Two solar cells lie side by side, and this link puts them in series. It is soldered to one pad under each cell; the pads are 4 mm wide and 3 mm long, in one plane, with their centres 6 mm to each side of the midline. It carries 25 mA, spins with the cells at up to 400 rpm in dry air, and has nothing conductive near it. Yearly need: 500.

The pads' inner edges are 8 mm apart, and nothing near the link can short it, so it needs no insulation. A straight piece of tinned copper wire, 0.6 mm thick, is enough.

At 14 mm long it lies 3 mm on each pad and stops 1 mm short of the outer edge, which leaves room for the solder. The current asks for nothing: 25 mA in 0.28 mm² is 0.09 A/mm². The thickness is there so that the wire stays straight across the gap while it is soldered and when it spins. It is straightened and cut to length, and the tin makes it take solder quickly, before the heat reaches the cells.

The part in OpenSCAD (millimetres):

```openscad
// Bridge wire.

$fn = 96;

BRIDGE_D = 0.6;
BRIDGE_L = 14;

rotate([0, 90, 0])
    cylinder(d = BRIDGE_D, h = BRIDGE_L, center = true);
```
